The touch screen of a milking robot hangs in a steel case on the operator's side. This part closes the case from behind and also carries it. Datum: the middle of the case's opening, which is 356 x 316 mm.

A rim 16 mm wide runs round inside the opening, 4.7 mm below the case's edge. A flat gasket lies on it, 1.7 mm thick when squeezed. The rim has twelve M5 threads: at x ±170 and ±56.7 in the rows y ±150, and at x ±170 in the rows y ±50. Two upright hinge ears, 4 mm thick and 80 mm long, are welded to the outside at x ±74, centred in height.

The whole screen, about 9 kg, hangs on these ears, and people press on its face. It is hosed down daily and has to open for repair. 300 a year.

All the weight passes from the ears through this plate to the rim, so it is thicker than a plain lid would be: 3 mm 304. That thickness also fits the case, since 3 + 1.7 mm of gasket fill the 4.7 mm and the back ends flush with the edge, with no ledge for water.

It stays a flat laser-cut blank. Folds would add nothing, because the rim already holds it all round. At 355 x 315 mm it has 0.5 mm of play on each side and drops into the opening without fitting.

Twelve 5.5 mm holes match the rim's threads. Their spacing, 113 mm along the long sides and 100 mm along the short ones, spreads the pressure on the gasket. There is no hole inside the gasket's line; only the screws' own threads need sealing. The ears are welded straight onto the plate.

The part in CadQuery (millimetres):

```python
"""Screen back."""

import cadquery as cq

SKIN = 2
CLEAR = {3: 3.4, 4: 4.5, 5: 5.5, 6: 6.6, 8: 9, 10: 11, 12: 13.5}  # clearance holes
ARM_T = 3
SCREEN_CASE = (360, 320, 90)
SCREEN_RIM = (16, 5)
SCREEN_INSIDE = (SCREEN_CASE[0] - 2 * SKIN, SCREEN_CASE[1] - 2 * SKIN)
SCREEN_SCREWS = [(i * (SCREEN_INSIDE[0] - SCREEN_RIM[0]) / 6, j * (SCREEN_INSIDE[1] - SCREEN_RIM[0]) / 6) for i in (-3, -1, 1, 3) for j in (-3, -1, 1, 3) if 3 in (abs(i), abs(j))]

play = 1
t = ARM_T
hole = CLEAR[5]

result = (
    cq.Workplane("XY")
    .box(*[side - play for side in SCREEN_INSIDE], t, centered=(True, True, False))
    .edges("|Z")
    .fillet(1)
    .faces(">Z")
    .workplane(origin=(0, 0, t))
    .pushPoints(SCREEN_SCREWS)
    .hole(hole)
)
```
